Design the middle gear of a train of three in a robot's wrist. It only passes motion on, and turns on a 20 × 42 × 12 ball bearing whose inner ring is clamped on a fixed pin.

From the housing's face, z outward, the bearing lies at z = 5 to 17. The pin's 25 mm shoulder is below it, and a 27 mm washer above it from z = 17 to 22. The gears on either side have 33 teeth, module 2, 20°, cover z = 3 to 19, and are centred 68 mm away on opposite sides.

Each mesh carries up to 1.06 kN along the pitch line, in both directions. Speed is up to 1,830 rpm, in grease. Yearly need: 300.

The two meshes lie opposite each other, so their tangential forces add to 2.1 kN on the bearing and no torque reaches the bore. The gear therefore needs no key and no hub, only a good seat for the bearing's outer ring.

At 68 mm from 33-tooth gears it has 35 teeth and is 74 mm across, with the same 16 mm face as its mates. The bore is 0.02 mm under the bearing's 42 mm, a press fit. A 2 mm lip at the outer end narrows it to 37 mm: this rests on the bearing's outer ring, so the gear can't creep toward the housing, and it clears the 27 mm washer by 5 mm all round. Between bore and tooth roots 11.5 mm of metal remain.

The ring is turned and hobbed from 16MnCr5 and case-hardened for its teeth. The bearing seat is ground last.

The part in FreeCAD (millimetres):

```python
"""Idler gear. Here z runs toward the housing, whose face lies at z = -96; the lip is at the low end, z = -115."""

import math
import FreeCAD as App
import Part
from FreeCAD import Vector

TIGHT = 0.02  # on the shaft, in a press fit


def polar(r, angle):
    return r * math.cos(math.radians(angle)), r * math.sin(math.radians(angle))


WRIST_MODULE = 2
TRAIN_TEETH = (33, 35)  # cross shafts, idler

PRESSURE_ANGLE, BACKLASH = math.radians(20), 0.04  # off each gear and each splined shaft: 0.08 in a mesh, 1.2 arcmin at the flange for the whole J6 train


def half_gap(module, count, backlash, at):
    """Half the angle of a tooth gap at a radius."""
    r = module * count / 2
    base = r * math.cos(PRESSURE_ANGLE)
    involute = lambda angle: math.tan(angle) - angle
    return math.degrees(math.pi / 2 / count + backlash / 2 / r - involute(PRESSURE_ANGLE) + involute(math.acos(base / max(at, base))))


def flank(module, count, backlash):
    """Root, form, middle and tip of an involute flank as (r, half the gap's angle)."""
    r = module * count / 2
    root, tip = r - 1.25 * module, r + module
    form = max(r * math.cos(PRESSURE_ANGLE), root)
    return [(at, half_gap(module, count, backlash, at)) for at in (root, form, 0.55 * form + 0.45 * tip, tip)]


def gap_face(z, points):
    """A tooth gap from one flank's (height, half width) points, open beyond the tip."""
    root, form, middle, tip = [Vector(x, y, z) for x, y in points]
    over = tip + Vector(0.6, 0.3, 0)
    other = lambda p: Vector(p.x, -p.y, p.z)
    return Part.Face(Part.Wire([
        Part.makePolygon([other(form), other(root), root, form]),
        Part.Arc(form, middle, tip).toShape(),
        Part.makePolygon([tip, over, other(over), other(tip)]),
        Part.Arc(other(tip), other(middle), other(form)).toShape(),
    ]))


SMALL_BEARING = (20, 42, 12)  # 6004
SPUR_FACE = (-115, -99)  # across the wrist
IDLER_BEARING_AT = -113
SMALL_SEAT = SMALL_BEARING[1] - TIGHT  # N7, for the outer ring of a 6004

count = TRAIN_TEETH[1]
z0, z1 = SPUR_FACE
tip_r = WRIST_MODULE * (count + 2) / 2
lip_r, seat_r = 37 / 2, SMALL_SEAT / 2

# The section lies on -x, in the middle of a tooth gap, so that the seam misses the teeth
section = [
    (tip_r - 0.4, z0), (tip_r, z0 + 0.4),
    (tip_r, z1 - 0.4), (tip_r - 0.4, z1),
    (seat_r + 0.5, z1), (seat_r, z1 - 0.5),
    (seat_r, IDLER_BEARING_AT), (lip_r, IDLER_BEARING_AT),
    (lip_r, z0 + 0.5), (lip_r + 0.5, z0),
]
points = [Vector(-r, 0, z) for r, z in section]
blank = Part.Face(Part.makePolygon(points + points[:1])).revolve(Vector(0, 0, 0), Vector(0, 0, 1), 360)

# Spur teeth, with a tooth on +x
gap = gap_face(z0, [polar(*p) for p in flank(WRIST_MODULE, count, BACKLASH)]).extrude(Vector(0, 0, z1 - z0))
gaps = [gap.rotated(Vector(0, 0, 0), Vector(0, 0, 1), (k + 0.5) * 360 / count) for k in range(count)]

result = blank.cut(gaps)
Part.show(result)
```
